- Fixed axle for two greased steel gears with 1.5 mm bores, turning at up to 225 and 2,200 rpm in a servo.
- Datum: mouth of the lower seat, z up.
- Lower seat: blind hole Ø1.5 mm H9 (1.500 to 1.525 mm) in aluminium, 2.575 mm deep. The axle must stay here when the cover comes off.
- Upper seat: blind hole Ø1.5 mm H9 in the cover, z = 7.025 to 8.975. The cover must lift off by hand.
- Peak load at z = 5.225: 255 N sideways and 136 N along the line of centres.
- Peak load at z = 2.475: 106 N sideways, same way, and 46 N against the 136 N.
- 15,000 a year.

Bending decides the material. With the foot taken as hinged at its mouth and the tip held at the middle of its contact, the loads give about 580 N mm. On a 1.49 mm shank that is 580/0.325 = 1,780 MPa. Hardened 100Cr6 yields near 1,900 MPa, so the pin holds even in this pessimistic case, and the hard ground surface suits the running gears.

One pin needs two fits in equal holes. The foot is 1.514 to 1.520 mm, modelled at 1.517 mm, and goes to the floor of its seat. A 1.51 mm foot wouldn't be sure to stay there: it would be a 0.01 mm press in the smallest H9 seat, but 0.015 mm loose in the largest. Even a 1.520 mm foot would be 0.005 mm loose in that one, so the designer of the case below is asked to tighten the lower seat to H7, 1.500 to 1.510 mm. Together they give a press of 0.004 to 0.020 mm. The rest is 1.49 mm, which gives the gears 0.01 mm of play and the cover 0.01 to 0.035 mm. The shank is 8.825 mm long and ends 0.15 mm short of the upper seat's floor, so the pin never holds the cover open. The tip has a 0.2 mm chamfer to find the cover, the foot 0.1 mm to start the press.

The model, in CadQuery:

```python
"""Gear pin A. Origin: level with the mouth of the lower seat, where the foot begins"""

import cadquery as cq

THIN_LEAD_IN = 0.2
MESH_FACES = [0.5, 0.5, 0.8, 1.9, 3.4]
LAYER_GAP, END_PLAY = 0.1, 0.025  # the end play is that of each of the three thrust faces on a pin
UPPER_BEARING_WIDTH = 2
LIP = 0.4
CEILING = LIP + UPPER_BEARING_WIDTH
WHEEL_TOP = {k + 1: CEILING + LAYER_GAP + sum(face + LAYER_GAP for face in MESH_FACES[k + 1:]) for k in range(5)}
WHEEL_BOTTOM = {k: top + MESH_FACES[k - 1] for k, top in WHEEL_TOP.items()}
PIN_A_HOLE = 1.5
PIN_A_TOP, PIN_A_BOSS, PIN_A_END = 0.6, WHEEL_BOTTOM[2] + END_PLAY, 12
PIN_PLAY, PIN_PRESS = 0.01, 0.017  # with the backlash, the play leaves 0.55 degrees of lost motion at the horn; the press is the middle of 0.014 to 0.020, for an H7 seat
PIN_FOOT_CHAMFER = 0.1

foot = (
    cq.Workplane("XY")
    .circle((PIN_A_HOLE + PIN_PRESS) / 2)
    .extrude(-(PIN_A_END - PIN_A_BOSS))
    .faces("<Z")
    .edges()
    .chamfer(PIN_FOOT_CHAMFER)
)

result = (
    cq.Workplane("XY")
    .circle((PIN_A_HOLE - PIN_PLAY) / 2)
    .extrude(PIN_A_BOSS - PIN_A_TOP)
    .faces(">Z")
    .edges()
    .chamfer(THIN_LEAD_IN)
    .union(foot)
)
```
